Two straps connect a gas discharge tube to the plug contacts of its cartridge, one above and one below. Sizes are for the upper one, in mm: depths forward from the rail's face, heights from its middle.

1. The tube stands upright, 12 in diameter and 17 long, centred at depth 31, height 0. Its end faces are flat to 11 across.
2. A sprung contact grips a blade 7 x 0.8 at height 17.5, depth 9.5. Its room ends at depth 3.8.
3. The carrier can hold the strap at depth 21: two ribs leave a 1.1 gap between heights 11.3 and 15.5. The gap goes on sideways as a slot through a wall.
4. The cover's side walls stand 7.7 to the left and right of the middle.
5. Plugging and unplugging load each blade with 30 N.
6. Surges reach 40 kA (8/20 µs), about 19,500 A²s.
7. 100,000 a year, for damp rooms.

Plugging forces must not reach the tube's solder joint, so the strap needs its own hold in the carrier. I stamp it from 0.8 mm copper in a progressive die, 7 mm wide to suit the contact, and tin it.

Two bends lead from the blade at height 17.5 down to the tube's face at 8.5. The upright between them stands in the carrier's gap with 0.15 mm on each side and takes the 30 N. The blade pulls 2 mm above the ribs, which gives 30 x 2 / 0.75 = 80 MPa, within half-hard copper's reach.

Lugs widen the upright to 14.9 mm. One passes through the carrier's wall, and both end about 0.25 mm from the cover, which keeps the strap from sliding out sideways. Left and right are alike, so the same strap, turned over, serves the tube's other end.

The strap covers 10 mm of the tube's 11 mm face. A 40 kA surge warms its 5.6 mm² by 0.005 x 19,500 / 5.6² = 3.1 K. The blade's tip corners are chamfered 1 mm to find the contact.

CAD program (OpenSCAD, mm):

```openscad
// Tube strap.

$fn = 96;

BLADE_Z = 17.5;
BLADE_W = 7;
BLADE_TIP = -5;
TIP_CHAMFER = 1;
COPPER_T = 0.8;
COPPER_R = 1;
KNEE_Y = -21;
LUG_X = 7.45;
LUG_Z = 13.4;
LUG_H = 4.2;
TUBE_L = 17;
TUBE_Y = -31;
STRAP_Z = (TUBE_L + COPPER_T) / 2;
STRAP_END = TUBE_Y - 4.5;
eps = 0.01;

function arc(c, r, a0, a1, n = $fn / 4) =
    [for (i = [0 : n]) let (a = a0 + (a1 - a0) * i / n) c + r * [cos(a), sin(a)]];

// Section of the strip in (y, z), with inside radius COPPER_R at both bends.
module strap_section() {
    t = COPPER_T / 2;
    mid_r = COPPER_R + t;
    outer_r = COPPER_R + COPPER_T;
    top = [KNEE_Y + mid_r, BLADE_Z - mid_r];
    bottom = [KNEE_Y - mid_r, STRAP_Z + mid_r];

    polygon(concat(
        [[BLADE_TIP, BLADE_Z + t]],
        arc(top, outer_r, 90, 180),
        arc(bottom, COPPER_R, 0, -90),
        [[STRAP_END, STRAP_Z + t], [STRAP_END, STRAP_Z - t]],
        arc(bottom, outer_r, -90, 0),
        arc(top, COPPER_R, 180, 90),
        [[BLADE_TIP, BLADE_Z - t]]
    ));
}

module tip_corner() {
    translate([BLADE_W / 2, BLADE_TIP, BLADE_Z])
        linear_extrude(COPPER_T + 2 * eps, center = true)
            polygon([
                [-TIP_CHAMFER - eps, eps],
                [eps, -TIP_CHAMFER - eps],
                [eps, eps]
            ]);
}

difference() {
    union() {
        rotate([90, 0, 90])
            linear_extrude(BLADE_W, center = true)
                strap_section();
        translate([0, KNEE_Y, LUG_Z])
            cube([2 * LUG_X, COPPER_T, LUG_H], center = true);
    }
    tip_corner();
    mirror([1, 0, 0]) tip_corner();
}
```
